A compound gear in a servo needs its large half. Zero is the lower side of this wheel's teeth. It is driven by a 13-tooth pinion, module 0.3, shift +0.5, at 9.15 mm centres, toothed from -0.35 to 1.6 mm. On that same axis a 6.4 mm pinion begins at 1.9 mm and a 14.7 mm wheel at 7.15 mm, and both must pass freely. A fixed post, 5.5 mm across, stands on this wheel's own axis up to 4.3 mm and carries its weight and thrust. The small half of the gear comes down from above with a ground stub, 3.425 mm across and 2.4 mm long, and its teeth end at 6.8 mm. The joint must pass 0.41 N m at stall. Speed reaches about 1,540 rpm, in grease, inside a room of 8.05 mm radius. We make 1,500 a year.

The post fills the middle of the wheel just where the teeth have to be, so the wheel becomes a bell over it. A 6 mm recess, 4.3 mm deep, clears the post by 0.25 mm all round, and its floor rests on the post's top.

Forty-eight teeth with shift -0.5 fit the 9.15 mm centres and give a 14.7 mm tip diameter. The face is 1.6 mm, which ends 0.3 mm below the neighbouring pinion's teeth. At stall the tooth force is only 0.41 / 0.0072 = 57 N.

The hub is 7.5 mm across, leaving a 0.75 mm wall round the recess, and stops 0.35 mm below the wheel above. Its top 2.5 mm holds the 3.4 mm bore, 0.025 mm tight on the stub, with a small lead-in. The part is turned and hobbed from stainless 420, hardened, then ground in the bore, since hardening would spoil so fine a fit.

The model, in CadQuery:

```python
"""Second wheel. A bell over the fixed post, here called the turret, on whose top it rests."""

from math import acos, cos, pi, radians, sin, tan
import cadquery as cq

SMALL_LEAD_IN = 0.15


class Teeth:
    def __init__(self, module, count, shift):
        self.module, self.count, self.shift = module, count, shift


SHIFT = 0.5
PRESSURE_ANGLE = 20
BACKLASH = 0.02
WHEEL_2 = Teeth(0.3, 48, -SHIFT)
FACE_1, FACE_2, FACE_3, OUTPUT_FACE = 1.2, 1.6, 3, 5
END_PLAY = 0.2
GAP = 0.35
NOSE = 0.15
SHAFT_PLAY = 0.1  # end play of the output shaft
Z_DECK = 21.8  # floor of the gear room
Z_WHEEL_1 = Z_DECK + NOSE
Z_WHEEL_1_TOP = Z_WHEEL_1 + FACE_1
Z_WHEEL_2 = Z_WHEEL_1_TOP + GAP
Z_WHEEL_2_TOP = Z_WHEEL_2 + FACE_2
Z_OUTPUT_WHEEL = Z_WHEEL_2_TOP + 2 * NOSE
Z_OUTPUT_WHEEL_TOP = Z_OUTPUT_WHEEL + OUTPUT_FACE
Z_WHEEL_3 = Z_OUTPUT_WHEEL_TOP + SHAFT_PLAY + NOSE
Z_WHEEL_3_TOP = Z_WHEEL_3 + FACE_3
Z_CEILING = Z_WHEEL_3_TOP + NOSE + END_PLAY
END_PIN_LENGTH = 11.8
PIN_DEEP = 2.8
Z_END_PIN = Z_CEILING + PIN_DEEP - END_PIN_LENGTH
Z_TURRET = Z_END_PIN + PIN_DEEP
HUB_D, RECESS_D, Z_HUB = 7.5, 6, Z_WHEEL_3 - GAP  # of wheel 2
STUB_2_D = 3.4


def polar(r, angle):
    return r * cos(angle), r * sin(angle)


def tip_d(teeth):
    return teeth.module * (teeth.count + 2 + 2 * teeth.shift)


def root_d(teeth):
    return teeth.module * (teeth.count - 2.5 + 2 * teeth.shift)


def half_tooth(teeth, r):
    """Half the angle that an involute tooth covers at radius r."""
    pressure, pitch_r = radians(PRESSURE_ANGLE), teeth.module * teeth.count / 2
    thick = teeth.module * (pi / 2 + 2 * teeth.shift * tan(pressure)) - BACKLASH
    roll = acos(min(pitch_r * cos(pressure) / r, 1))
    return thick / (2 * pitch_r) + (tan(pressure) - pressure) - (tan(roll) - roll)


def gear_outline(teeth):
    """Involute teeth, the first along +x."""
    root, tip = root_d(teeth) / 2, tip_d(teeth) / 2
    foot = teeth.module * teeth.count / 2 * cos(radians(PRESSURE_ANGLE))
    radii = [foot + (tip - foot) * (k / 4) ** 1.5 for k in range(5)]
    step, wide, narrow = 2 * pi / teeth.count, half_tooth(teeth, foot), half_tooth(teeth, tip)
    outline = cq.Workplane("XY").moveTo(*polar(root, -wide))
    for k in range(teeth.count):
        middle = k * step
        rising = [polar(r, middle - half_tooth(teeth, r)) for r in radii]
        falling = [polar(r, middle + half_tooth(teeth, r)) for r in reversed(radii)]
        outline = (
            outline.lineTo(*rising[0])
            .spline(rising[1:], includeCurrent=True)
            .threePointArc(polar(tip, middle), polar(tip, middle + narrow))
            .spline(falling[1:], includeCurrent=True)
            .lineTo(*polar(root, middle + wide))
            .threePointArc(polar(root, middle + step / 2), polar(root, middle + step - wide))
        )
    return outline.close()


hub = cq.Workplane("XY").circle(HUB_D / 2).extrude(Z_HUB - Z_WHEEL_2)
recess = cq.Workplane("XY").circle(RECESS_D / 2).extrude(Z_TURRET - Z_WHEEL_2)

gear = (
    gear_outline(WHEEL_2)
    .extrude(FACE_2)
    .union(hub)
    .cut(recess)
    .faces(">Z")
    .workplane(origin=(0, 0, 0))
    .hole(STUB_2_D)
)
gear = gear.faces(">Z").edges(cq.selectors.RadiusNthSelector(0)).chamfer(SMALL_LEAD_IN)

result = gear
```
